Each arm of a six-rotor drone is held at its root between two hub plates. This part is the lower half of that holder.

Take the arm's axis as datum. The arm is a 35 mm aluminium tube. The lower plate's face lies 23 mm below the axis and has four 3.4 mm holes, 34 mm apart along the arm and 44 mm across it. An upper half with the same hole pattern comes down from above, and M3 screws must hold from both sides: 6 mm of thread reaches in from below and 10 mm from above. The two halves must pinch the tube before they touch.

At proof load the rotor bends the tube at this place with 75 N m, upward at the outer end. The hub is sealed, but expect some damp. We build 2,000 machines, so 12,000 pieces a year.

At 12,000 a year a die-casting in A380 pays for its tool, and it can carry ribs where a milled block would be solid.

The seat is a half-shell for 35 mm tube, 42 mm long with a 2.5 mm wall. The 75 N m acts as two opposed pressures about 28 mm apart, so roughly 2.7 kN bears on half the length: under 4 MPa on average. The shell stops 0.5 mm short of the axis, which leaves a 1 mm gap to pinch through.

Four bosses at 34 x 44 mm are tapped M3 right through, so the screws from below and above share one hole and still end 6.5 mm apart. End ribs tie the bosses to the shell. They stop 0.5 mm short of the plate, so only the bosses touch it. A fifth boss under the tube carries its load straight down. All flat walls and bosses have 2° of draft; the round shell has about 1.5° at its lips, and more toward the plate.

The model, in OpenSCAD:

```openscad
// Clamp saddle, drawn upside down: z = 0 is the arm's axis, and the lower plate's face lies at z = 23.

$fn = 96;

M3 = 3;
CAST_DRAFT = 2;
TUBE_D = 35;  // the arm's tube
PLATE_GAP = 46;
CLAMP_L = 42;
CLAMP_WALL = 2.5;
CLAMP_GAP = 1;
CLAMP_SCREWS = [34, 44];
CLAMP_BOSS = 7.6;
CLAMP_RIB = 3;

top = PLATE_GAP / 2;
shell = TUBE_D / 2 + CLAMP_WALL;
eps = 0.01;

function grid(size) = [for (sx = [-1, 1], sy = [-1, 1]) [sx * size[0] / 2, sy * size[1] / 2]];

// A block that stands on z = 0 and narrows upwards by the casting draft.
module drafted_block(size, h) {
    inset = 2 * h * tan(CAST_DRAFT);
    linear_extrude(height = h, scale = [1 - inset / size[0], 1 - inset / size[1]])
        square(size, center = true);
}

// Half of a root clamp, from the gap up to the plate; saddle and cap are drilled from the same casting.
module clamp_casting() {
    difference() {
        union() {
            intersection() {
                rotate([0, 90, 0])
                    cylinder(r = shell, h = CLAMP_L + 2 * eps, center = true);
                translate([0, 0, CLAMP_GAP / 2])
                    drafted_block([CLAMP_L, 2 * CLAMP_SCREWS[1]], top);
            }
            translate([0, 0, CLAMP_GAP / 2]) {
                drafted_block([CLAMP_SCREWS[0], CLAMP_SCREWS[1] + CLAMP_RIB], CLAMP_WALL);
                for (sx = [-1, 1])
                    translate([sx * CLAMP_SCREWS[0] / 2, 0, 0])
                        drafted_block([CLAMP_RIB + 1, CLAMP_SCREWS[1]], top - CLAMP_GAP);
                for (p = concat(grid(CLAMP_SCREWS), [[0, 0]]))
                    translate(p)
                        cylinder(r1 = CLAMP_BOSS / 2, r2 = CLAMP_BOSS / 2 - top * tan(CAST_DRAFT),
                                 h = top - CLAMP_GAP / 2);
            }
        }
        rotate([0, 90, 0])
            cylinder(d = TUBE_D, h = 2 * CLAMP_L, center = true);
    }
}

module saddle() {
    difference() {
        clamp_casting();
        for (p = grid(CLAMP_SCREWS))
            translate(p)
                cylinder(d = M3, h = top + eps);
    }
}

saddle();
```
